- Upper shell of a dispenser's spout arm. It latches the arm to the pump's cover without tools; sliding it up 4 mm must free it. Datum: the outlet's axis, distances from the pump's axis.
- Cover: a pad, only a 2 mm rim round a hollow, 34 mm wide and 16.6 mm high above the axis, at 25.8 mm, curved to 54 mm radius, reaching 21.7 mm below the axis. Two windows, 3 mm wide and 7.8 mm high, lie 11.8 mm either side, with sills 1 mm below the axis. The wall's inner face is at 23.1 mm radius.
- A 15 mm hexagon collar passes through the housing's back.
- Inside, a coupling has lugs at 51 mm, 6.4 mm either side, lower edge 2.2 mm below the axis; its wings end at 61 mm and must be kept pushed home.
- A 4 mm tube runs along the axis and turns down at 111 mm with 13 mm radius.
- A liner, screwed to the coupling, closes the arm from below between 65 mm and the spout. The lowered housing rests on its top edge, which falls from 1.5 mm above the axis at 65 mm toward 2 mm below it at 109 mm, and there turns down, with 11 mm radius, to 19.5 mm below. Its walls stand 8 mm either side at the wings' ends, and a 7 mm post stands in the spout up to 15.5 mm below the axis.
- 10 N downward at the spout. Splashes; 121 °C.
- 20,000 a year.

The housing is cover, latch and beam at once, so it is one PP moulding with 1.7 mm walls, open below for the core. It tapers from the pad to the spout, as the bending does.

Its back is hollowed to the pad's curve. Two hooks pass the windows and drop 3.7 mm behind the wall; a 4 mm lift clears them by 0.3 mm. With 10 N at 111 mm, the pad's lower edge and the hooks share 850 N mm over about 19 mm, or 23 N a hook. In the 2.8 × 3.5 mm necks that makes about 20 MPa with bending, against roughly 30 MPa yield. A gusset stands behind each hook.

Two tongues, 1.2 mm thick at the tip and 1.5 mm at the root, carry 0.5 mm bumps that click on the coupling's lugs. Larger barbs, 0.85 mm, end the lift at 4 mm. Bumps and barbs would lock a core drawn straight down, so the mould needs two lifters between the tongues, which move in at least 1 mm as the part is ejected.

A cross rib with gussets stands at the wings' ends. It keeps the coupling home when the housing is down. A thin spine along the middle backs the rib and follows the tube round its bend.

The model, in build123d:

```python
"""Arm housing. Origin on the pump's axis, 153 mm below the outlet's axis; Z is up and the arm points to -X."""

from math import cos, radians, sin, tan
from build123d import *

DRAFT = tan(radians(0.5))  # least draft, mm per mm
WALL = 2
FOOT = (Align.CENTER, Align.CENTER, Align.MIN)
VALVE_Z = 153
COVER_Z = 124
COVER_TOP = 171.5
COVER_D = 51
COVER_LEAN = 0.6
PAD_X = 25.8
PAD_Z = 131.3
PAD_R = 54
OUTLET_HEX = 15
TIP_X, TIP_Z, BEND_R, ARM_WALL = 111, 133.5, 13, 1.7
BEND_X, BEND_Z = TIP_X - BEND_R, VALVE_Z - BEND_R
BEAM = [(22, 16.4, 16.3, 26), (38, 15, 13, 27), (52, 13.5, 10.4, 25), (66, 11.8, 8, 20), (78, 9.6, 6.3, 13), (89, 7.3, 5.1, 7)]  # distance, half width, crown, skirt
ELBOW = [(0, 5.9, 4.7, 4.5), (30, 5.3, 4.9, 4), (60, 5.25, 5.2, 4), (90, 5.4, 5.3, 4)]  # angle, half width, crown, skirt
SPOUT_HALF, NOTCH_X, NOTCH_Z, CHIN_Z = 5.6, 64.5, 154.5, 138
RIM = [(-TIP_X + 1.4, TIP_Z), (-TIP_X + 1.7, 151, 11), (-NOTCH_X - 0.4, NOTCH_Z, 3.5), (-NOTCH_X, CHIN_Z, 2), (-47.5, CHIN_Z + 0.5, 6), (-41, 129.8, 4), (-PAD_X, PAD_Z), (0, PAD_Z)]
NOSE_X = 54
SCREW_X = 58.8
SCREW_Y = 5.3
SCREW_D = 2.2
SHELF_HALF = 9.4
RIB_X, RIB_GUSSET_L = SCREW_X + SCREW_D + 0.7, 8
TUBE_D = 4
SHELF_Z = VALVE_Z - TUBE_D / 2 - 0.2
UNLOCK, HOOK_PLAY = 4, 0.08
HOOK_Z, HOOK_Y, HOOK_W, HOOK_H, HOOK_T = 152, 11.8, 2.8, 3.5, 2.6
HOOK_R = COVER_D / 2 - WALL - COVER_LEAN * (HOOK_Z - COVER_Z) / (COVER_TOP - COVER_Z - WALL - 0.8) - HOOK_PLAY
TONGUE_X, TONGUE_W, TONGUE_Y, TONGUE_T, TONGUE_Z, TONGUE_ROOT = 51, 6.2, 6.5, 1.4, 144, 158
DETENT, DETENT_Z, STOP_BARB = 0.5, SHELF_Z, 0.85


def profile(points, plane=Plane.XZ):
    """A closed outline; a third number rounds that corner."""
    with BuildSketch() as outline:
        Polygon(*[p[:2] for p in points], align=None)
        for x, y, radius in (p for p in points if len(p) == 3):
            fillet(outline.vertices().sort_by_distance((x, y, 0))[0], radius)
    return plane * outline.face()


def arch(plane, half, crown, skirt):
    """The arm's section: a round crown on two flared skirts."""
    flare = 0.45
    top, shoulder = crown * 4 / 3, half - min(flare / skirt * crown * 4 / 3, 0.2)
    with BuildSketch() as section:
        with BuildLine():
            Bezier((-half, 0), (-shoulder, top), (shoulder, top), (half, 0))
            Polyline((half, 0), (half + flare, -skirt), (-half - flare, -skirt), (-half, 0))
        make_face()
    return plane * section.face()


def across(distance, z=VALVE_Z):
    """The plane square to the arm; its normal points to the pump."""
    return Plane((-distance, 0, z), x_dir=(0, 1, 0), z_dir=(1, 0, 0))


def arm_body(wall=0.0):
    """The arm's smooth outside, or the room that lies a wall inside it."""
    def turned(angle, drop=0.0):
        out = Vector(-sin(radians(angle)), 0, cos(radians(angle)))
        return Plane(Vector(-BEND_X, 0, BEND_Z - drop) + out * BEND_R, x_dir=(0, 1, 0), z_dir=Vector(0, 1, 0).cross(out))
    rows = [(across(x), *size) for x, *size in BEAM] + [(turned(angle), *size) for angle, *size in ELBOW] + [(turned(90, BEND_Z - TIP_Z + 1), SPOUT_HALF, SPOUT_HALF, 4)]
    with BuildPart() as body:
        loft([arch(plane, half - wall, crown - wall, skirt) for plane, half, crown, skirt in rows])
    return body.part


def above_rim():
    """All that lies above the housing's rim."""
    top = COVER_TOP + 40
    with BuildPart() as room:
        extrude(profile([*RIM, (0, top), (-TIP_X - 40, top), (-TIP_X - 40, TIP_Z)]), amount=60, both=True)
    return room.part


def saddle(grow=0.0):
    """The hollow of the housing's back, which lies against the pad."""
    with BuildPart() as hollow:
        with Locations((PAD_R - PAD_X, 0, COVER_Z)):
            Cone(PAD_R + grow, PAD_R + grow + 60 * DRAFT * 1.5, 60, align=FOOT)
    return hollow.part


def back_opening():
    """Through the housing's back: it passes the valve's collar, and is wider under the hooks."""
    half, wide, sill = OUTLET_HEX / 2 + 1.3, HOOK_Y + HOOK_W / 2, HOOK_Z - VALVE_Z
    with BuildPart() as opening:
        extrude(profile([(-wide - 0.4, -28), (wide + 0.4, -28), (wide, sill), (half + 0.1, sill), (half, half, half - 0.2), (-half, half, half - 0.2), (-half - 0.1, sill), (-wide, sill)], across(PAD_X - 3)), amount=6, dir=(-1, 0, 0))
    return opening.part


def arm_hook():
    """Passes a window of the cover and drops behind its wall."""
    with BuildPart() as hook:
        with BuildSketch(Plane.XY.offset(HOOK_Z)) as plan:
            with Locations((-PAD_X - 0.6, HOOK_Y)):
                Rectangle(PAD_X, HOOK_W, align=(Align.MIN, Align.CENTER))
            Circle(HOOK_R - HOOK_T, mode=Mode.SUBTRACT)
        extrude(amount=HOOK_H, taper=1)
        with BuildSketch(Plane.XY.offset(HOOK_Z)):
            add(plan.sketch_local)
            Circle(HOOK_R, mode=Mode.INTERSECT)
        extrude(amount=0.3 - UNLOCK, taper=1)
        chamfer(hook.faces().sort_by(Axis.Z)[0].edges().sort_by(Axis.X)[0], 0.7)
    return hook.part


def arm_tongue():
    """Its bump clicks under or over the coupling's lug."""
    y, barb, top = TONGUE_Y, DETENT_Z - UNLOCK, VALVE_Z + 12
    with BuildPart() as tongue:
        with BuildSketch(Plane.XY.offset(TONGUE_Z)):
            with Locations((-TONGUE_X, y + TONGUE_T / 2)):
                Rectangle(TONGUE_W - 0.2, TONGUE_T - 0.2)
        extrude(amount=top - TONGUE_Z, taper=-0.6)
        extrude(profile([(y + 0.1, TONGUE_Z), (y - STOP_BARB, barb - 0.6), (y - STOP_BARB, barb), (y + 0.1, barb), (y + 0.1, DETENT_Z - 1.9), (y - DETENT, DETENT_Z - 0.8), (y - DETENT, DETENT_Z - 0.3),
                         (y + 0.1, DETENT_Z + 0.12), (y + 0.1, TONGUE_ROOT), (y - STOP_BARB - 0.05, TONGUE_ROOT), (y - STOP_BARB - 0.2, top), (y + 0.5, top), (y + 0.5, TONGUE_Z)], Plane.YZ.offset(-TONGUE_X)), amount=TONGUE_W / 2 - 0.1, both=True)
    return tongue.part


over = TUBE_D / 2 + 0.2
with BuildPart() as spine:
    with BuildSketch(Plane.XY.offset(BEND_Z - 1)):
        with Locations((-RIB_X, 0)):
            Rectangle(TIP_X - NOSE_X + 6, 0.6, align=(Align.MAX, Align.CENTER))
    extrude(amount=30, taper=-1)
    with BuildSketch(Plane.XY.offset(SHELF_Z + 0.3)):
        with Locations((-RIB_X, 0)):
            Rectangle(1, 2 * SHELF_HALF - 3.6)
        with Locations((-RIB_X, SCREW_Y), (-RIB_X, -SCREW_Y)):
            Rectangle(RIB_GUSSET_L, 1, align=(Align.MAX, Align.CENTER))
    extrude(amount=15, taper=-1)
    extrude(profile([(0, VALVE_Z + over), (-TIP_X - over, VALVE_Z + over, BEND_R + over), (-TIP_X - over - 0.4, TIP_Z), (0, TIP_Z)]), amount=over + 0.2, both=True, mode=Mode.SUBTRACT)
with BuildPart() as fittings:
    add(arm_tongue())
    with BuildSketch(Plane.XY.offset(HOOK_Z)):  # gusset behind the hook
        with Locations((-PAD_X - 2.5, HOOK_Y - 1)):
            Rectangle(7, 0.9)
    extrude(amount=15, taper=-0.6)
    mirror(about=Plane.XZ)
    add(spine.part)
with BuildPart() as room:
    add(arm_body(ARM_WALL))
    add([saddle(ARM_WALL), fittings.part], mode=Mode.SUBTRACT)
with BuildPart() as housing:
    add(arm_body())
    add(above_rim(), mode=Mode.INTERSECT)
    add([saddle(), room.part, back_opening()], mode=Mode.SUBTRACT)
    hook = add(arm_hook())
    mirror(hook, Plane.XZ)

result = housing.part
```
